- The battery lies on this part of a quadcopter. It weighs 15 N and presses with 85 N at full thrust. Pilots shift it fore and aft for balance and hold it with 20 mm straps.
- Datum: frame centre, x forward, y left, mm. It rests on six 5 mm posts with M3 threads at (-126, ±16) and (±48.5, ±21.5).
- A battery plug rises through it at x = -136.5: 21 across, 10.4 fore and aft, with 3 mm bevels on both right-hand corners.
- A keeper under it, from x = -131.3 to -128.5, must be held down.
- Two camera cheeks, 2 thick with inner faces 19.2 apart, locate in it by 5 mm tabs at x = 87 and 95.5. The camera pivots at x = 100.5 below and looks forward and up.
- Propeller discs of radius 127 turn about (±136, ±160).
- 500 a year; no carbon-fibre sheet.

The longest loaded span is the 97 mm between the main posts. With 85 N at its middle, a section 52 mm wide and 3 mm thick sees 85 x 97 / 4 / 78 = 26 MPa and sags about 2 mm. Over the shorter rear span the strap slots leave 34 mm of width, and the stress is 32 MPa. So 3 mm phenolic laminate is enough, routed in one piece 252 mm long.

Four pairs of strap slots run from x = -109 to 83, so the battery can be moved. The foremost pair narrows from 24.5 to 13 mm, and a 20 mm strap bunches there.

The tail notch follows the plug's bevelled section with 0.5 mm of play and is open to the rear. Its front edge stops at x = -130.8, so the plate still covers most of the keeper.

At the nose a second notch reaches back to x = 100.5 and opens the camera's view upward. The tab openings lie behind it, with cutter relief at their ends. The tail is 42 mm wide, which keeps it over 11 mm from the propellers.

The model, in build123d:

```python
"""Top plate. Battery tray, with eight strap slots and a notch that follows the plug's keyed section."""

import math
from build123d import *

TOP_T = 3
CAMERA_T = 2
CORNER_R = 1.5
REAR_POST = (-126, 16)
MAIN_POST = (48.5, 21.5)  # mirrored fore and aft
M3_CLEAR = 3.2
NOSE_X = 108.5
NOSE_HALF_W = 21.5
NOSE = [(NOSE_X, NOSE_HALF_W), (NOSE_X, 13), (100.5, 8.5)]
TOP_TAIL_X = -143.5
TOP_HALF_W = 26
EAR_HALF_W = 30
TOP_SIDE = [(TOP_TAIL_X, 21, 2.5), (-72.5, 23.5), (-65.5, EAR_HALF_W), (-35.5, EAR_HALF_W), (-31, TOP_HALF_W),
            (31, TOP_HALF_W), (35.5, EAR_HALF_W), (53.5, EAR_HALF_W), (61, NOSE_HALF_W)]
SLOT_R = 1
STRAP_SLOTS = [  # inner side: y, from x, to x; then the outer side
    ((9.5, -109, -62.5), (15.5, -103, -68.5)),
    ((6, -32.5, -5.5), (12.5, -40, -13)),
    ((6, 8, 34.5), (12.5, 15, 41.5)),
    ((10.5, 58.5, 83), (15.5, 63.5, 76.5)),
]
CAMERA_W = 19  # standard 19 mm micro camera with M2 side screws
CAGE_W = CAMERA_W + 0.2
TAB_X = (87, 95.5)  # set back, clear of the nose's notch
TAB_W = 5
TAB_PLAY = 0.15  # a slip fit both ways, so that the top plate lifts off by hand
RELIEF_D = 1.6  # at the inside corners of tabs and their openings
PLUG_X = -136.5
PLUG_W = 21
PLUG_T = 10.4
PLUG_KEY = 3  # the bevels that key its polarity
PLUG_PLAY = 0.5  # each side, in the top plate's notch


def both_sides(x, y):
    return [(x, y), (x, -y)]


def four_corners(x, y):
    return both_sides(x, y) + both_sides(-x, y)


def with_right_half(corners):
    """A whole outline from its left half."""
    return corners + [(x, -y, *r) for x, y, *r in reversed(corners) if y]


def turned(corners, angle, to=(0, 0)):
    """Corners turned about their origin, which then goes to the given point."""
    c, s = math.cos(math.radians(angle)), math.sin(math.radians(angle))
    return [(to[0] + x * c - y * s, to[1] + x * s + y * c, *r) for x, y, *r in corners]


def rounded(corners, radius=CORNER_R):
    """A face through the corners, each rounded by its own radius or else by the given one."""
    with BuildSketch(mode=Mode.PRIVATE) as sketch:
        points = [corner[:2] for corner in corners]
        clockwise = sum(a[0] * b[1] - a[1] * b[0] for a, b in zip(points, points[1:] + points[:1])) < 0
        Polygon(*(points[::-1] if clockwise else points), align=None)
        for x, y, *own in corners:
            r = own[0] if own else radius
            if r:
                fillet(sketch.vertices().sort_by_distance((x, y, 0))[0], r)
    return sketch.sketch


def plug_corners(grow=0):
    """The plug's keyed section, its long side along y, from the front left corner round by the rear."""
    t, w = PLUG_T / 2 + grow, PLUG_W / 2 + grow
    key = PLUG_KEY + grow * math.tan(math.radians(22.5))
    return [(t, w), (-t, w), (-t, key - w), (key - t, -w), (t - key, -w), (t, key - w)]


POSTS = both_sides(*REAR_POST) + four_corners(*MAIN_POST)
TAB_OPENING = (TAB_W + TAB_PLAY, CAMERA_T + TAB_PLAY)
TABS = [spot for x in TAB_X for spot in both_sides(x, (CAGE_W + TAB_OPENING[1]) / 2)]  # the play lies outboard


def tab_openings(spots):
    """Openings for the camera plates' tabs. The cutter runs out past the long sides, so that both ends bear in full."""
    length, width = TAB_OPENING
    with BuildSketch(mode=Mode.PRIVATE) as sketch:
        with Locations(*spots):
            Rectangle(length, width)
            with GridLocations(length - RELIEF_D, 0, 2, 1):
                SlotCenterToCenter(width, RELIEF_D, rotation=90)
    return sketch.sketch


front_left, _, (bevel_x, bevel_y), *right_end = turned(plug_corners(PLUG_PLAY), 0, (PLUG_X, 0))
notch = [(TOP_TAIL_X, bevel_y + bevel_x - TOP_TAIL_X, SLOT_R), *right_end, front_left, (TOP_TAIL_X, front_left[1])]
with BuildPart() as plate:
    extrude(rounded(notch + with_right_half(TOP_SIDE + NOSE)), TOP_T)
    for (y0, x0, x1), (y1, x2, x3) in STRAP_SLOTS:
        for side in (1, -1):
            slot = rounded([(x0, side * y0), (x1, side * y0), (x3, side * y1), (x2, side * y1)], SLOT_R)
            extrude(slot, TOP_T, mode=Mode.SUBTRACT)
    extrude(tab_openings(TABS), TOP_T, mode=Mode.SUBTRACT)
    with Locations(*POSTS):
        Hole(M3_CLEAR / 2)

result = plate.part
```
